Design the hollow shaft that joins a tailstock's faceplate to its bearings and brake. Its datum is the front end, where the plate sits.

1. Plate: 150 mm register with 0.01 mm play; eight M12 screws on a 120 mm circle, reaching 12 mm in.
2. Front lip seal: 150 mm shaft, lip at 13 mm. A fixed wall with a 127 mm bore starts at 24 mm.
3. Two taper bearings, 90 mm bore: 24 to 47 mm and 57 to 80 mm. The front one must be removable; the rear one follows the nut.
4. Locknut M90 × 2: 80 to 102 mm.
5. Middle lip seal: 85 mm shaft, lip at 106 mm.
6. Brake hub, clamped on the rear end at 116 mm: ten M8 screws and two opposed 8 mm dowels on a 70 mm circle.
7. Hose passage: at least 50 mm.
8. Loads: 5 kN across the axis, 26 mm ahead of the datum; 690 N m from the plate to the rear end.

300 a year, greased inside.

The seal tracks need a hard skin and the threads a tough core, so I choose quenched and tempered 42CrMo4. It is turned from bar, nitrided, and ground in one holding to keep nose, bearing seats and tracks true to each other.

The bore is 56 mm.

The front bearing seat is 90.02 mm for a tight fit. The rear is 89.99 mm, so that the nut can move the cone while preload is set. A 23 mm flange carries the plate and the front seal's track, and stops 1 mm short of the fixed wall. Its M12 holes are blind, to keep coolant out.

Tapered lead-ins on both seal tracks open the lips at assembly. Two 5 mm punch holes through the flange free the front cone; only the plate's clamped face seals them. At the tail's tapered end the M8 threads leave little over 1 mm of wall; 690 N m gives about 690,000 × 40 / 2,400,000 = 11.5 MPa there.

CAD program (CadQuery, mm):

```python
"""Spindle."""

from math import cos, radians, sin, tan
import cadquery as cq

THROUGH_HOLE = 56
BREAK = 0.5
TAP_DRILL = {5: 4.2, 6: 5, 8: 6.8, 10: 8.5, 12: 10.2}
TAP_RUNOUT, DRILL_POINT = 3, 140
REAM_STOCK, REAM_RUNOUT = 0.2, 1.5
PLATE_T = 29
PLATE_RECESS = 3
REGISTER_PLAY = 0.01
PLATE_SCREWS = 8
PLATE_PCD = 120
PLATE_TAP = 15
PLATE_SCREW_START = 180 / PLATE_SCREWS
BEARING_BORE = 90
BEARING_T = 23
NUT_T = 22
FRONT_SEAL = (150, 180, 15)
MIDDLE_SEAL = (85, 110, 10)
FRONT_RAMP = (7, 6)
MIDDLE_RAMP = (4.5, 4)
SEAL_SPARE = 0.5
SHOULDER_W = 10
CARRIER_LIP = 2.5
HUB_HOLES, HUB_PCD, HUB_TAP = 12, 70, 16
DOWEL_ANGLES = (0, 180)
DOWEL_D = 8
DOWEL_HOLE_DEPTH = 11.5
HUB_SCREW_ANGLES = [angle for angle in range(0, 360, 360 // HUB_HOLES) if angle not in DOWEL_ANGLES]
NOSE_Y = PLATE_T - PLATE_RECESS
FLANGE_T, ABUTMENT_D, ABUTMENT_L = 23, 100, 1
FRONT_CONE_Y = NOSE_Y + FLANGE_T + ABUTMENT_L
SHOULDER_Y = FRONT_CONE_Y + BEARING_T
NUT_Y = SHOULDER_Y + SHOULDER_W + BEARING_T
CARRIER_Y, CARRIER_L = NUT_Y + NUT_T + 1, SEAL_SPARE + MIDDLE_SEAL[2] + CARRIER_LIP
TAIL_Y = CARRIER_Y + CARRIER_L
NOSE_D = FRONT_SEAL[0] - REGISTER_PLAY
FRONT_SEAT_D, REAR_SEAT_D = BEARING_BORE + 0.02, BEARING_BORE - 0.01  # m5; h5, so that the rear cone follows the nut
RELIEF_D, RELIEF_W, THREAD_CHAMFER = 87, 4, 1.5
PUNCH_HOLES, PUNCH_D, PUNCH_PCD, PUNCH_START = 2, 5, 98, 45  # to drive the front cone off
SEAT_Z, THREAD_Z, SPINDLE_L = FRONT_CONE_Y - NOSE_Y, NUT_Y - NOSE_Y, TAIL_Y - NOSE_Y
RELIEF_Z, TRACK_Z = THREAD_Z - 1, THREAD_Z + NUT_T
CONE_SEATS = [(FRONT_SEAT_D, SEAT_Z), (FRONT_SEAT_D, SEAT_Z + BEARING_T),
              (REAR_SEAT_D, THREAD_Z - BEARING_T), (REAR_SEAT_D, RELIEF_Z)]


def hub_places(angles):
    return [(HUB_PCD / 2 * cos(radians(angle)), HUB_PCD / 2 * sin(radians(angle))) for angle in angles]


def seal_ramp(d, end, ramp):
    """Corners of the lead-in with which a seal track ends."""
    drop, length = ramp
    return [(d, end - length), (d - drop, end)]


def turned(*corners):
    """A round piece from the (diameter, z) corners of its half section."""
    return (
        cq.Workplane("XZ")
        .polyline([(d / 2, z) for d, z in corners])
        .close()
        .revolve(360, (0, 0, 0), (0, 1, 0))
    )


def point_length(d):
    return d / 2 / tan(radians(DRILL_POINT / 2))


def stepped_hole(d, depth, drill, drill_depth):
    """A blind hole from z = 0 downward, ending in the drill's point."""
    return turned((0, 0), (d, 0), (d, -depth), (drill, -depth), (drill, -drill_depth),
                  (0, -drill_depth - point_length(drill))).val()


def tapped_hole(d, depth):
    return stepped_hole(d, depth, TAP_DRILL[d], depth + TAP_RUNOUT)


def dowel_hole(d, depth):
    return stepped_hole(d, depth, d - REAM_STOCK, depth + REAM_RUNOUT)


track_d = MIDDLE_SEAL[0]
spindle = turned(
    (THROUGH_HOLE, 0), (NOSE_D, 0), *seal_ramp(NOSE_D, FLANGE_T, FRONT_RAMP),
    (ABUTMENT_D, FLANGE_T), (ABUTMENT_D, SEAT_Z), *CONE_SEATS, (RELIEF_D, RELIEF_Z),
    (RELIEF_D, RELIEF_Z + RELIEF_W), (BEARING_BORE, RELIEF_Z + RELIEF_W), (BEARING_BORE, TRACK_Z),
    (track_d, TRACK_Z), *seal_ramp(track_d, SPINDLE_L, MIDDLE_RAMP), (THROUGH_HOLE, SPINDLE_L))
spindle = spindle.faces("<Z").edges().chamfer(BREAK)
spindle = spindle.faces(">Z").edges(cq.selectors.RadiusNthSelector(0)).chamfer(BREAK)
spindle = (
    spindle.edges("%CIRCLE")
    .filter(lambda e: abs(e.Center().z - TRACK_Z) < 0.01 and abs(e.radius() - BEARING_BORE / 2) < 0.01)
    .chamfer(THREAD_CHAMFER)
)

plate_tap = tapped_hole(12, PLATE_TAP)
spindle = spindle.cut(
    cq.Workplane(cq.Plane((0, 0, 0), (1, 0, 0), (0, 0, -1)))
    .polarArray(PLATE_PCD / 2, PLATE_SCREW_START, 360, PLATE_SCREWS)
    .eachpoint(lambda loc: plate_tap.moved(loc), True)
)
spindle = spindle.cut(
    cq.Workplane("XY")
    .polarArray(PUNCH_PCD / 2, PUNCH_START, 360, PUNCH_HOLES)
    .circle(PUNCH_D / 2)
    .extrude(SPINDLE_L)
)

hub_tap = tapped_hole(8, HUB_TAP)
spindle = spindle.cut(
    cq.Workplane("XY", origin=(0, 0, SPINDLE_L))
    .pushPoints(hub_places(HUB_SCREW_ANGLES))
    .eachpoint(lambda loc: hub_tap.moved(loc), True)
)
hub_dowel = dowel_hole(DOWEL_D, DOWEL_HOLE_DEPTH)
spindle = spindle.cut(
    cq.Workplane("XY", origin=(0, 0, SPINDLE_L))
    .pushPoints(hub_places(DOWEL_ANGLES))
    .eachpoint(lambda loc: hub_dowel.moved(loc), True)
)

result = spindle
```
